A torch carriage rolls along a beam. Each end needs a guard that keeps fingers from rollers and pinion, takes the end buffer's blow and holds felts that wipe the rods. Datum: beam front face Y = 0, underside Z = 0.

- Beam: 60 deep, 90 high; a rack on top, Y 45 to 60, reaches Z 108. A duct behind it, from Y 60, reaches Z 110.
- Limit dogs on the beam's front face, near both ends of the travel: 3 thick, Z 80.5 to 92.5. The guards pass over them.
- Rods, 10 mm: Y 18, Z 2 and 88. Felts, 15 wide, reach 10.5 outward from each rod's centre.
- Rollers, 30 mm: Y 18, Z −16 and 106; axles end at Y 36.
- Carriage plate's end face: Y −18 to −10, M4 threads at Y −14, Z 13 and 113.
- Buffer, 15 mm: Y −8, Z 67; up to 400 N.
- A removable cover ends at Y −18.3 and above Z 125; its back is at Y 68.5.
- Gaps to the beam: 5 mm at most.
- 400 a year.

A flat sheet cut to the beam's silhouette does all three jobs. The edge follows beam and rack at 4.5 mm. At the rods and the limit dogs, which stand 3 mm out of the beam, that leaves 1.5 mm. Over the duct the lip clears by 2.5 mm.

Below the beam the sheet reaches back to Y 38, past the axle ends. Above, it runs back to Y 68.5 over the rack and up to Z 124.7, just under the cover's edge. The felts are glued to the inner face beside the rods.

The buffer lands on the strip between Y −18 and −4.5. The end face of the carriage plate backs that strip up to Y −10, nearly half of the contact; the rest of the 400 N bends a sheet that overhangs the plate by 5.5 mm. I take 2.5 mm steel for that, and because the arms above and below the beam stand free. The shield is laser cut, tumbled and powder coated, with two 4.5 mm holes and 1.5 mm corners. It has no bends, so one piece fits both ends.

CAD program (build123d, mm):

```python
"""End shield. Follows beam, rack and duct at a gap that no finger enters, carries the wipers and meets the buffer.

Z is measured from the floor here: the beam's underside, the brief's Z = 0, lies at 627.
"""

from collections import namedtuple
from build123d import *

RIGHT = (1, 0, 0)
STANDING = (Align.CENTER, Align.CENTER, Align.MIN)
CLEARANCE = {3: 3.4, 4: 4.5, 5: 5.5, 6: 6.6, 8: 9, 10: 11}  # ISO 273, medium
POINT = 0.3  # length of a drill's point, in diameters
PLATE_TO_ROD = 28
RACK_W = 15
BEAM_W = 60
BEAM_H = 90
BEAM_Z = 627
BEAM_TOP = BEAM_Z + BEAM_H
BEAM_ROD_Y = 18
BEAM_LAND = 3
SHELL_PLAY = 0.3  # between the shield's top and the cover's edge
COVER_BACK = 68.5
COVER_Z = 597
COVER_STEP = 752
SHIELD_T, SHIELD_GAP, SHIELD_TOE, SHIELD_SCREW_ZS = 2.5, 4.5, 38, (640, 740)  # end shields keep fingers from rollers and pinion
CARRIAGE_T = 8
CARRIAGE_BACK = BEAM_ROD_Y - PLATE_TO_ROD
CARRIAGE_FRONT = CARRIAGE_BACK - CARRIAGE_T
Drilling = namedtuple("Drilling", "at along d depth tap pitch thread ream counterbore sink", defaults=(0, 0, 0, False, None, 0))


def clear(m, at, along, depth):
    return Drilling(at, along, CLEARANCE[m], depth + 1)


def mouth(hole):
    """The plane of a hole's mouth, its Z pointing out of the work."""
    return Plane(hole.at, z_dir=-Vector(hole.along))


def drill(holes):
    """Cuts the holes into the part that is being built, like ones as one pattern."""
    patterns = {}
    for hole in holes:
        patterns.setdefault(hole._replace(at=None, along=None), []).append(mouth(hole))
    for hole, planes in patterns.items():
        with Locations(*planes):
            if hole.counterbore:
                CounterBoreHole(hole.d / 2, hole.counterbore[0] / 2, hole.counterbore[1], hole.depth)
            elif hole.sink:
                CounterSinkHole(hole.d / 2, hole.sink / 2, hole.depth, 90)
            else:
                Hole(hole.d / 2, hole.depth)
            if hole.tap:
                Hole(hole.tap / 2, hole.thread)
            with Locations((0, 0, -hole.depth - POINT * hole.d)):
                Cone(0, hole.d / 2, POINT * hole.d, align=STANDING, mode=Mode.SUBTRACT)


def outline(corners, radius=0, plane=Plane.XY):
    """A closed sketch through the corners, rounded if a radius is given."""
    with BuildSketch(plane) as sketch:
        with BuildLine():
            area = sum(a[0] * b[1] - a[1] * b[0] for a, b in zip(corners, [*corners[1:], corners[0]]))
            Polyline(*(corners if area > 0 else corners[::-1]), close=True)
        make_face()
        if radius:
            fillet(sketch.vertices(), radius)
    return sketch.sketch


under, over, rack = BEAM_Z - SHIELD_GAP, BEAM_TOP + SHIELD_GAP, BEAM_W - RACK_W - SHIELD_GAP
lip, top = over + BEAM_LAND + RACK_W, COVER_STEP - SHELL_PLAY
corners = [(CARRIAGE_FRONT, COVER_Z), (SHIELD_TOE, COVER_Z), (SHIELD_TOE, under), (-SHIELD_GAP, under), (-SHIELD_GAP, over), (rack, over),
           (rack, lip), (COVER_BACK, lip), (COVER_BACK, top), (CARRIAGE_FRONT, top)]
with BuildPart() as shield:
    extrude(outline(corners, 1.5, Plane.YZ), SHIELD_T, dir=RIGHT)
    drill([clear(4, (0, CARRIAGE_BACK - CARRIAGE_T / 2, z), RIGHT, SHIELD_T) for z in SHIELD_SCREW_ZS])

result = shield.part
```
